This end shield bolts a servo motor to its machine and carries the front bearing. Datum: centre of the flange face, z toward the machine, y up.

- Machine: pilot 110 j6, 3.5 high; four M8 on a 130 mm circle at 45 degrees, 16 mm washers behind the flange.
- Shaft seal 28 x 47 x 7 from z -1 to -8.
- Bearing 62 mm across, z -13 to -29. A circlip reaching 19.4 mm radius is fitted in front of it through the seal's place.
- Bearing retainer against z -29: four M4 on an 82 mm circle at 0, 90, 180 and 270 degrees, driven from the front, each with a 7 mm sealing washer under its head to keep the oil out; two 5 mm locating holes on that circle at 25 and 205 degrees.
- Housing: 116 mm square, face at z -20, bore 102 mm, sealed by a 98 x 2 mm O-ring on the shield's spigot; M5 threads at (53, 29), (-29, 53), (-53, -29), (29, -53); a 3 mm dowel at (-19, -54) stands out 4 mm.
- 1,110 N on the bearing, 38 Nm torque, oil in front; 5,000 a year.

With this many seats, bosses and holes, and 5,000 a year to pay for the die, A380 die casting is the cheapest way. Flange face, pilot, spigot and both seats carry 0.3 mm of stock and are turned; apart from drilled holes the rest stays cast, mostly with 3 degrees of draft inside.

A 4 mm web carries the bearing hub, which is 71 mm across at its root and leaves 4 to 4.5 mm round the bearing. The front is hollowed round the seal's nose, and four 3 mm ribs run from the nose toward the ears, where the mounting screws pull.

The stop behind the seal is open to 41 mm, so the circlip passes. The hub ends 0.5 mm short of the retainer, which therefore clamps the bearing ring and not the casting. Two cast pegs enter the retainer's locating holes and keep it from turning while its screws are driven from the other side.

The M5 heads, 5 mm high, sit in pockets 5.5 mm deep and stay below the flange face. The corner reliefs leave a flat floor under each washer.

The model, in CadQuery:

```python
"""Front shield."""

from math import cos, radians, sin, tan
import cadquery as cq

FRAME = 116
EDGE_R = 1.5
FRONT_L = 20
PILOT_D, PILOT_H, PILOT_BORE = 110, 3.5, 105
MOUNT_CIRCLE, MOUNT_HOLE = 130, 9
EAR_T = 9.3
EAR_BEVEL = 12
EAR_RELIEF_AT, EAR_RELIEF_R = 55, 21.6  # its floor is flat under an M8 washer of 16
CLEARANCE = {3: 3.4, 4: 4.5, 5: 5.5}
DRILL_POINT = 140
LEAD_IN = 0.5
TIE = 5
TIE_FAR = 53
TIE_NEAR = 29
FRONT_TIES = [(TIE_FAR, TIE_NEAR), (-TIE_NEAR, TIE_FAR), (-TIE_FAR, -TIE_NEAR), (TIE_NEAR, -TIE_FAR)]
FRONT_POCKET_W = 10.5
FRONT_POCKET_H = 5.5
DOWEL_D = 3
DOWEL_L = 10
DOWEL_IN = 6
DOWEL_PLAY = 0.1
DOWEL_ROOM = DOWEL_L - DOWEL_IN + 1
DOWEL_AT = (-19, -54)
STOCK = 0.3
OUTER_DRAFT, INNER_DRAFT = 1.2, 3
CAST_R, FLOOR_R, SEAT_R = 1, 0.7, 0.6
MOUNT_CORE_D, TIE_CORE_D, TIE_CORE_DRAFT = 7.4, 4.2, 1.2
FRONT_REGISTER = 102
SPIGOT_L, SPIGOT_WALL, SPIGOT_PLAY = 8, 4, 0.03
GROOVE_W = 2.7
GROOVE_DEPTH = 1.55
GROOVE_AT = 4
FRONT_BEARING, FRONT_BEARING_AT = (30, 62, 16), -13  # 6206, the fixed one
SEAL = (28, 47, 7)
SEAL_AT = -1
RETAINER_CIRCLE = 82
PEG_D = 4.5
PEG_IN = 3
PEG_DRAFT = 2
PEG_ANGLE = 25
RETAINER_SCREW = 4
RETAINER_AT = FRONT_BEARING_AT - FRONT_BEARING[2]
WEB_AT, WEB_T = -14, 4
FRONT_HUB_D, NOSE_D, NOSE_L, CONE_L, HUB_GAP = 71, 55, 5, 4, 0.5
SEAL_STOP_D, SEAL_STOP_T, OUTER_RING_STOP = 41, 2.5, 56  # the circlip goes in through the seal's stop
RIB_T, RIB_TOP = 3, -6
SKIRT_CORE_AT, SKIRT_CORE_D, SKIRT_CORE_L = (51.4, 28), 4.6, 18
ROOT_CORE_AT, ROOT_CORE_D, ROOT_CORE_L = (53.2, 21), 3, 8


def lean(depth, angle=INNER_DRAFT):
    """How far a drafted wall moves over that depth."""
    return abs(depth) * tan(radians(angle))


def polar(radius, angle):
    return radius * cos(radians(angle)), radius * sin(radians(angle))


def half_section(points, corner=0):
    """A profile of (radius, z) points, to be revolved about z."""
    section = cq.Sketch().polygon([*points, points[0]])
    if corner:
        # The corners on the axis stay sharp
        section = section.vertices("not <X").fillet(corner)
    return cq.Workplane("XZ").placeSketch(section)


def frame_outline(width, bevel, corner=EDGE_R):
    """The square with four bevelled corners."""
    return cq.Sketch().rect(width, width).vertices().chamfer(bevel).reset().vertices().fillet(corner)


def blind_hole(d, depth):
    """What a drill takes out below z = 0."""
    tip = d / 2 / tan(radians(DRILL_POINT / 2))
    return half_section([(0, 0), (d / 2, 0), (d / 2, -depth), (0, -depth - tip)]).revolve()


def from_behind(z):
    """A workplane at that z which faces the housing, toward -z; its y runs against that of the piece."""
    return cq.Workplane(cq.Plane((0, 0, z), (1, 0, 0), (0, 0, -1)))


def placed(tool, places):
    """Copies of a solid at all the places on a workplane."""
    return places.eachpoint(lambda loc: tool.val().moved(loc), True)


def spigot_cut(register, face, way):
    """What the lathe takes off round a spigot: its shoulder, its fit, the O-ring groove and the lead-in."""
    r, far = (register - SPIGOT_PLAY) / 2, FRAME
    floor = register / 2 - GROOVE_DEPTH
    points = [(far, 0), (r, 0), (r, GROOVE_AT - GROOVE_W / 2), (floor, GROOVE_AT - GROOVE_W / 2), (floor, GROOVE_AT + GROOVE_W / 2),
              (r, GROOVE_AT + GROOVE_W / 2), (r, SPIGOT_L - LEAD_IN), (r - LEAD_IN, SPIGOT_L), (r - SPIGOT_WALL - 2, SPIGOT_L),
              (r - SPIGOT_WALL - 2, SPIGOT_L + 1), (far, SPIGOT_L + 1)]
    return half_section([(x, face + way * z) for x, z in points]).revolve()


def seat_cut(d, mouth, floor):
    """A bored seat with its lead-in."""
    way = 1 if mouth > floor else -1
    return half_section([(0, floor), (d / 2, floor), (d / 2, mouth - way * LEAD_IN), (d / 2 + 2 * LEAD_IN, mouth + way * LEAD_IN),
                         (0, mouth + way * LEAD_IN)]).revolve()


PEGS = [polar(RETAINER_CIRCLE / 2, PEG_ANGLE + 180 * k) for k in range(2)]


def front_casting():
    """The front shield as it leaves the die, which parts at the flange face."""
    web_back, hub_end = WEB_AT - WEB_T, RETAINER_AT + HUB_GAP
    spigot_end, back = -FRONT_L - SPIGOT_L - STOCK, -FRONT_L - STOCK
    seal_floor = SEAL_AT - SEAL[2] + STOCK
    stop_back = SEAL_AT - SEAL[2] - SEAL_STOP_T
    pilot, recess, spigot = PILOT_D / 2 + STOCK, PILOT_BORE / 2, FRONT_REGISTER / 2 + STOCK
    room, hub, nose = FRONT_REGISTER / 2 - SPIGOT_WALL - 1, FRONT_HUB_D / 2, NOSE_D / 2
    seal, seat, stop = SEAL[1] / 2 - STOCK, FRONT_BEARING[1] / 2 - STOCK, OUTER_RING_STOP / 2
    top = PILOT_H + STOCK
    at_back = cq.Workplane("XY", origin=(0, 0, back))

    casting = from_behind(STOCK).placeSketch(frame_outline(FRAME, EAR_BEVEL)).extrude(STOCK - back, taper=OUTER_DRAFT)
    # Reliefs behind the ears
    relief = drafted_pin(2 * EAR_RELIEF_R, -EAR_T - back, FLOOR_R)
    casting = casting.cut(placed(relief, at_back.rarray(2 * EAR_RELIEF_AT, 2 * EAR_RELIEF_AT, 2, 2)))
    # Pilot and spigot
    casting = casting.union(
        half_section([(0, top), (pilot, top), (pilot + lean(top, 2), STOCK + FLOOR_R), (pilot + FLOOR_R, STOCK), (pilot, back),
                      (spigot + CAST_R, back), (spigot + lean(SPIGOT_L, 2), back - CAST_R),
                      (spigot, spigot_end), (0, spigot_end)]).revolve())
    # The recess round the nose, and the seal's pocket
    casting = casting.cut(
        half_section([(0, top + 2), (recess + lean(2), top + 2), (recess - lean(top - WEB_AT, 2), WEB_AT), (hub, WEB_AT),
                      (hub - lean(CONE_L), SEAL_AT - NOSE_L - CONE_L), (nose + lean(NOSE_L), SEAL_AT - NOSE_L), (nose, SEAL_AT),
                      (seal, SEAL_AT), (seal - lean(SEAL[2]), seal_floor), (0, seal_floor)], CAST_R).revolve())
    # Ribs from the nose to the ears
    casting = casting.union(placed(front_rib(recess - nose + 2), cq.Workplane("XY").polarArray(nose - 1, 45, 360, 4)))
    # The room behind the web, and the bearing's pocket
    casting = casting.cut(
        half_section([(0, spigot_end - 2), (room + lean(spigot_end - 2 - web_back), spigot_end - 2), (room, web_back),
                      (hub, web_back), (hub - lean(hub_end - web_back), hub_end), (seat, hub_end),
                      (seat - lean(FRONT_BEARING[2], 1.5), FRONT_BEARING_AT - STOCK), (stop, FRONT_BEARING_AT - STOCK),
                      (stop - lean(3), stop_back), (0, stop_back)], CAST_R).revolve())
    peg = drafted_pin(PEG_D, web_back + 1 - RETAINER_AT + PEG_IN, CAST_R, PEG_DRAFT)
    casting = casting.union(placed(peg, from_behind(web_back + 1).pushPoints([(x, -y) for x, y in PEGS])))
    casting = (
        casting.edges()
        .filter(lambda e: e.geomType() == "CIRCLE" and e.radius() < PEG_D and abs(e.Center().z - web_back) < 1e-3)
        .fillet(FLOOR_R)
    )
    casting = casting.cut(drafted_pin(SEAL_STOP_D, SEAL_STOP_T + 3).translate((0, 0, stop_back - 1)))
    mount_core = drafted_pin(MOUNT_CORE_D, EAR_T + STOCK)
    casting = casting.cut(
        placed(mount_core, cq.Workplane("XY", origin=(0, 0, -EAR_T)).polarArray(MOUNT_CIRCLE / 2, 45, 360, 4)))
    # Cores for the screw holes, and blind ones where the skirt has no screw
    tie_core = drafted_pin(TIE_CORE_D, -FRONT_POCKET_H - back, angle=TIE_CORE_DRAFT)
    casting = casting.cut(placed(tie_core, at_back.pushPoints(FRONT_TIES)))
    skirt_core = drafted_pin(SKIRT_CORE_D, SKIRT_CORE_L, CAST_R, 2.5).translate((*SKIRT_CORE_AT[::-1], 0))
    casting = casting.cut(placed(skirt_core, at_back.polarArray(0, 0, 360, 4)))
    root_core = drafted_pin(ROOT_CORE_D, ROOT_CORE_L, FLOOR_R).translate((*ROOT_CORE_AT, 0))
    casting = casting.cut(placed(root_core, at_back.polarArray(0, 0, 360, 4)))
    return casting.cut(front_pockets())


def drafted_pin(d, length, corner=0, angle=INNER_DRAFT):
    """A core pin or boss that stands on z = 0 and narrows to d at its tip."""
    pin = cq.Workplane(obj=cq.Solid.makeCone(d / 2 + lean(length, angle), d / 2, length))
    if corner:
        pin = pin.edges(">Z").fillet(corner)
    return pin


def front_rib(length):
    """It runs along x, and its foot is sunk in the web."""
    top, root = RIB_T / 2, RIB_T / 2 + lean(RIB_TOP - WEB_AT)
    side = [(top, RIB_TOP), (root, WEB_AT), (root + CAST_R, WEB_AT), (root + CAST_R, WEB_AT - 1)]
    points = [*side[::-1], *[(-y, z) for y, z in side]]
    section = cq.Sketch().polygon([*points, points[0]]).vertices("not (<X or >X)").fillet(FLOOR_R)
    return cq.Workplane("YZ").placeSketch(section).extrude(length)


def front_pockets():
    """Round-ended notches for screw heads, each open to the nearest side."""
    depth = FRONT_POCKET_H + PILOT_H + 2 * STOCK
    width = FRONT_POCKET_W + 2 * lean(PILOT_H + 2 * STOCK)
    pocket = (
        from_behind(PILOT_H + 2 * STOCK)
        .center(width / 2, 0)
        .slot2D(2 * width, width)
        .extrude(depth, taper=INNER_DRAFT)
        .faces("<Z")
        .edges()
        .fillet(SEAT_R)
        .translate((TIE_FAR, TIE_NEAR, 0))
    )
    return placed(pocket, cq.Workplane("XY").polarArray(0, 0, 360, 4))


pilot = PILOT_D / 2
shield = front_casting()
# Flange face and pilot
shield = shield.cut(
    half_section([(FRAME, 0), (pilot, 0), (pilot, PILOT_H - LEAD_IN), (pilot - LEAD_IN, PILOT_H), (0, PILOT_H),
                  (0, PILOT_H + 1), (FRAME, PILOT_H + 1)]).revolve())
shield = shield.cut(spigot_cut(FRONT_REGISTER, -FRONT_L, -1))
shield = shield.cut(seat_cut(SEAL[1], SEAL_AT, SEAL_AT - SEAL[2]))
shield = shield.cut(seat_cut(FRONT_BEARING[1], RETAINER_AT + HUB_GAP, FRONT_BEARING_AT))
shield = (
    shield.copyWorkplane(from_behind(-EAR_T))
    .polarArray(MOUNT_CIRCLE / 2, 45, 360, 4)
    .cskHole(MOUNT_HOLE, MOUNT_HOLE + 2 * LEAD_IN, 90)
)
front = cq.Workplane("XY", origin=(0, 0, PILOT_H))
shield = shield.copyWorkplane(front).pushPoints(FRONT_TIES).hole(CLEARANCE[TIE])
shield = shield.copyWorkplane(front).polarArray(RETAINER_CIRCLE / 2, 0, 360, 4).hole(CLEARANCE[RETAINER_SCREW])
dowel_hole = blind_hole(DOWEL_D + DOWEL_PLAY, DOWEL_ROOM)
shield = shield.cut(placed(dowel_hole, from_behind(-FRONT_L).pushPoints([(DOWEL_AT[0], -DOWEL_AT[1])])))

result = shield
```
